This block carries a 3D printer's print head up and down. From the lead screw's axis, two 12 mm rods stand 50 mm left and right. The head plate's back lies 23 mm in front and is held by four M8 screws on a 70 x 30 mm rectangle. A fixed post, 45 mm wide, begins 19 mm behind. The screw's nut set has a 32 mm flange at its lower end, 10 mm high with its four M3 screws on a 26 mm circle, and a 20 mm barrel reaching 38 mm above the flange's seat. The stops are 215 mm apart, and at least 150 mm of travel is needed. A 12 x 4 mm cable loom comes from behind, 31 mm left of the axis, and leaves downwards. A homing switch sits behind the left rod, on two M2 screws 9.5 mm apart. The moving weight is 17 N, hung in front; the drive gives up to 180 N. The head must not rock. One per printer, 50 a year.

Nut and bushings must share one direction, so I mill a single 120 x 40 x 50 mm block of 6061-T6 and ream its three bores through in one set-up. The height of 50 mm holds the whole nut set and leaves 165 mm of travel.

From rod axis to side face is 10 mm, so the bushing bores are 16 mm and leave a 2 mm wall. Bushings 20 mm long sit at the top and bottom of each bore. In the 10 mm between them an M8 thread from the back takes a spring plunger, which presses the rod to one side and stops the rocking.

A pocket 11 mm high, open below and behind, takes the nut's flange. A second one, 16 mm wide and 24 mm high, lets the loom in from the back and down. The back face is 17 mm behind the axis, 2 mm clear of the post. The front has M8 threads 12 mm deep; small M2 and M3 threads hold the switch and cable ties.

CAD program (build123d, mm):

```python
"""Slide."""

from math import cos, radians, sin
from build123d import *

X, Y, Z = Vector(1, 0, 0), Vector(0, 1, 0), Vector(0, 0, 1)
DOWN = (Align.CENTER, Align.CENTER, Align.MAX)
SIDES = (-1, 1)
PITCH = {2: 0.4, 3: 0.5, 4: 0.7, 5: 0.8, 6: 1.0, 8: 1.25, 10: 1.5}
CORE = {2: 1.6, 3: 2.5, 4: 3.3, 5: 4.2, 6: 5.0, 8: 6.8, 10: 8.5}
LEAD_IN = 0.5
POCKET_R = 7
ROD_SPAN = 100
SLIM_BUSH_D = 16  # the slide is too narrow for 22
NUT_D = 20
NUT_PCD = 26
NUT_THREAD = 9
NUT_HOLES = [(NUT_PCD / 2 * cos(radians(a)), NUT_PCD / 2 * sin(radians(a))) for a in (45, 135, 225, 315)]
NUT_ROOM = 34
SWITCH_HOLES = 9.5
SWITCH_HOLE_Y = 3
SWITCH_STOP = 10.6  # the switch's terminal side lies this high over the slide's lower face
SWITCH_THREAD = 5
SWITCH_BACK = SWITCH_STOP - SWITCH_HOLE_Y
MOUNT_SCREW = 8
MOUNT_THREAD = 5.5
LIFT_W = 120
SLIDE_H = 50
SLIDE_FRONT, SLIDE_BACK, SLIDE_POCKET, SLIDE_THREAD = 23, 17, 11, 12
SLIDE_WAY = (-30.6, 16, 23, 24)  # x, width, length, depth: the way of the head's cables
LIFT_SWITCH_X = -ROD_SPAN / 2
WAY_TIE_Y = 13
SWITCH_TIE_Z = 44
HEAD_SCREWS = (70, 30)
HEAD_POINTS = [(s * HEAD_SCREWS[0] / 2, t * HEAD_SCREWS[1] / 2) for s in SIDES for t in SIDES]


def at(origin, z_dir=Z, x_dir=None):
    return Location(Plane(origin, x_dir=x_dir, z_dir=z_dir))


def on(height, points, z_dir=Z):
    """Places at these x and y on the plane at that height."""
    return [at((x, y, height), z_dir, X) for x, y in points]


def drilled(places, d, depth):
    with Locations(*places):
        Cylinder(d / 2, depth, align=DOWN, mode=Mode.SUBTRACT)


def sunk(places, d, outer):
    """A 90 degree countersink."""
    with Locations(*places):
        Cone(d / 2, outer / 2, (outer - d) / 2, align=DOWN, mode=Mode.SUBTRACT)


def seat(places, d, depth):
    """A fitting bore with its lead-in."""
    drilled(places, d, depth)
    sunk(places, d, d + 2 * LEAD_IN)


def core_depth(size, depth):
    return depth + 3 * PITCH[size]


def tapped(places, size, depth):
    """A blind thread in a hole drilled three pitches deeper."""
    drilled(places, size, depth)
    drilled(places, CORE[size], core_depth(size, depth))


def pockets(height, rectangles, radius, depth):
    with BuildSketch(Plane.XY.offset(height)) as plan:
        for x, y, w, h in rectangles:
            with Locations((x, y)):
                RectangleRounded(w, h, min(radius, h / 2 - 0.5))
    extrude(plan.sketch, amount=-depth, mode=Mode.SUBTRACT)


def block(x0, x1, y0, y1, z0, z1, mode=Mode.ADD):
    with Locations((x0, y0, z0)):
        Box(x1 - x0, y1 - y0, z1 - z0, align=Align.MIN, mode=mode)


LIFT_SEATS = [(s * ROD_SPAN / 2, 0) for s in SIDES]
SLIDE_HOLES = [(x, -SLIDE_FRONT, SLIDE_H / 2 + z) for x, z in HEAD_POINTS]
LIFT_SWITCH_HOLES = [(LIFT_SWITCH_X + s * SWITCH_HOLES / 2, SLIDE_BACK, SWITCH_BACK) for s in SIDES]
PLUNGER_HOLES = [at((x, SLIDE_BACK, SLIDE_H / 2), Y) for x, _ in LIFT_SEATS]
SLIDE_TIE_HOLES = [at((SLIDE_WAY[0], WAY_TIE_Y - MOUNT_SCREW, SLIDE_WAY[3]), -Z), at((LIFT_SWITCH_X, SLIDE_BACK, SWITCH_TIE_Z - MOUNT_SCREW), Y)]
SLIDE_POCKETS = [((0, SLIDE_BACK, NUT_ROOM, 2 * SLIDE_BACK + NUT_ROOM), NUT_ROOM / 2 - 0.5, SLIDE_POCKET),
                 ((SLIDE_WAY[0], SLIDE_BACK, SLIDE_WAY[1], 2 * SLIDE_WAY[2]), POCKET_R, SLIDE_WAY[3])]  # rectangle, corner, depth

with BuildPart() as slide:
    block(-LIFT_W / 2, LIFT_W / 2, -SLIDE_FRONT, SLIDE_BACK, 0, SLIDE_H)
    for rectangle, corner, depth in SLIDE_POCKETS:
        pockets(depth, [rectangle], corner, depth)
    seat(on(0, LIFT_SEATS, -Z) + on(SLIDE_H, LIFT_SEATS), SLIM_BUSH_D, SLIDE_H / 2)
    seat(on(SLIDE_POCKET, [(0, 0)], -Z), NUT_D, SLIDE_H)
    tapped(on(SLIDE_POCKET, NUT_HOLES, -Z), 3, NUT_THREAD)
    tapped([at(p, -Y) for p in SLIDE_HOLES], 8, SLIDE_THREAD)
    tapped([at(p, Y) for p in LIFT_SWITCH_HOLES], 2, SWITCH_THREAD)
    drilled(PLUNGER_HOLES, 8, SLIDE_BACK)
    tapped(SLIDE_TIE_HOLES, 3, MOUNT_THREAD)

result = slide.part
```
